Design the bracket that joins the right front castor to the robot's rocking wheel arm. The datum is the castor's stem axis, at the seat on which its M10 stem bears from below, 108 mm above the floor.

The arm's outer face is vertical and lies 74 inboard of the stem. It has two M8 threads, 31 and 57 behind the stem and 25.5 below the seat; the arm's nose ends 20 behind the stem, and is 32 high about those threads. The castor swivels freely, with its wheel's axle 22 off the stem, and sweeps a radius of 60. Its stem is 25 long and also needs a lock nut.

The robot's bottom plate, 4 thick, has its underside level with the seat and is cut away round the bracket. Its edges lie 76 inboard of the stem and 74 behind it; from 46 to 26 inboard the rear edge slants forward, and further out it lies 55 behind. The arm rocks 4 degrees each way, and the bracket with it.

When the laden robot noses forward under braking, up to 440 N pushes up through the stem. Thresholds add shocks, and mopping water splashes it. The yearly need is 500.

A vertical face and a horizontal seat call for an angle, so this is one laser-cut blank of S235 with a single fold. The load decides the thickness: 440 N acts 71 mm from the middle of the leg, 31 N m. Over a leg 48 wide and 6 thick that is about 110 MPa in bending, or 140 with the wheel turned outward, against a yield of 235.

The leg lies against the arm's outer face, from the nose's end backward, and matches its lower edge. Two 8.4 mm holes take the M8 screws. The fold has an inside radius of 8, suited to 6 mm plate. The leg's near face stays 68 from the stem, outside the castor's sweep. As the arm rocks, the bracket keeps at least 2 from the bottom plate's edges.

The flat runs outward and forward to a round eye of 20 mm radius about the 10.5 mm stem hole, with straight flanks that keep its width where the bending is highest. Of the 25 mm stem, 19 are left for the lock nut. Powder coat keeps off the water.

CAD program (build123d, mm):

```python
"""Right castor bracket."""

import math
from build123d import *

SIDES = (1, -1)  # left, right
CLOSE = {8: 8.4, 10: 10.5}  # clearance holes for M8 and M10, ISO 273 fine series
SKIRT_Z = 112
FLOOR = 4  # the bottom plate
PLATE_Z = SKIRT_Z - FLOOR
AXLE_Y, TRACK = -12, 310
TYRE_D = 165
TYRE_W = 52
AXLE_Z = TYRE_D / 2
ARM_W, ARM_H, ARM_L = 30, 32, 94
PIVOT_Y, PIVOT_Z = AXLE_Y - ARM_L, AXLE_Z
ARM_NOSE = 86
ARM_R = 8
NOSE_SCREWS = [(y, 0) for y in (-49, -75)]  # two M8 hold the castor's bracket
CARRIER_T, CARRIER_W, CARRIER_BEND, CARRIER_FLAT, CARRIER_R = 6, 48, 8, 26, 20  # that bracket
COVER_T = 4
BRAKE_L = 37
BRAKE_PLAY = 0.5
COLLAR = (25, 1.5)
BRAKE_Z = -TYRE_W / 2 - COVER_T - BRAKE_PLAY - BRAKE_L  # its back
SHAFT_Z0 = BRAKE_Z - COLLAR[1] - ARM_W
ARM_X = TRACK / 2 + SHAFT_Z0 + ARM_W / 2  # the arm bears on the shaft's collar
CASTOR_X = 160
CASTOR_Y = 212


def sin(a):
    return math.sin(math.radians(a))


def cos(a):
    return math.cos(math.radians(a))


def tan(a):
    return math.tan(math.radians(a))


def folded(points, t, plane, r=None):
    """Section of a folded sheet: one face runs through the points, the metal lies on their left, r is the inside radius."""
    r, p = r or t, [Vector(*q) for q in points]
    ways = [(b - a).normalized() for a, b in zip(p, p[1:])]
    left = [Vector(-w.Y, w.X) for w in ways]
    edges = [Edge.make_line(p[0], p[0] + left[0] * t), Edge.make_line(p[-1], p[-1] + left[-1] * t)]
    for depth in (0, t):
        at = p[0] + left[0] * depth
        for k, (before, after) in enumerate(zip(ways, ways[1:])):
            back = (r + t * (before.cross(after).Z > 0)) * tan(before.get_angle(after) / 2)
            a, b = p[k + 1] - before * back + left[k] * depth, p[k + 1] + after * back + left[k + 1] * depth
            edges += [Edge.make_line(at, a), Edge.make_tangent_arc(a, before, b)]
            at = b
        edges.append(Edge.make_line(at, p[-1] + left[-1] * depth))
    return plane * Face(Wire(edges))


def holes(d, places, plane=Plane.XY, reach=10):
    """Holes through all that lies within reach of the plane."""
    with Locations(*[plane * Pos(*p) for p in places]):
        Cylinder(d / 2, 2 * reach, mode=Mode.SUBTRACT)


def eye(r, first, second):
    """A round end about the origin, with flanks that run to two corners, named counter-clockwise."""
    turns = [math.degrees(math.atan2(y, x) - s * math.acos(r / math.hypot(x, y))) for (x, y), s in zip((first, second), SIDES)]
    touch = [(r * cos(a), r * sin(a)) for a in turns]
    with BuildSketch(mode=Mode.PRIVATE) as plan:
        Circle(r)
        Polygon(touch[0], first, second, touch[1], align=None)
    return plan.face()


def castor_bracket():
    """The left one, about the foot of the castor's stem. Its leg is bolted to the outside of the arm's nose."""
    x, pivot, axis = ARM_X + ARM_W / 2 - CASTOR_X, PIVOT_Y + CASTOR_Y, PIVOT_Z - PLATE_Z
    front, knee = pivot - ARM_NOSE, x + CARRIER_FLAT
    section = [(x + CARRIER_T, axis - ARM_H / 2), (x + CARRIER_T, 0), (knee, 0)]
    with BuildPart() as bracket:
        extrude(folded(section, CARRIER_T, Plane.XZ.offset(-front), CARRIER_BEND), CARRIER_W, dir=(0, 1, 0))
        fillet(bracket.edges().filter_by(Axis.X).group_by(Axis.Z)[0], ARM_R)
        extrude(eye(CARRIER_R, (knee, front + CARRIER_W), (knee, front)), CARRIER_T, dir=(0, 0, 1))
        holes(CLOSE[10], [(0, 0)])
        holes(CLOSE[8], [(pivot + y, axis + z) for y, z in NOSE_SCREWS], Plane.YZ.offset(x))
    return bracket.part


with BuildPart() as bracket:
    add(mirror(castor_bracket(), Plane.YZ, mode=Mode.PRIVATE))

result = bracket.part
```
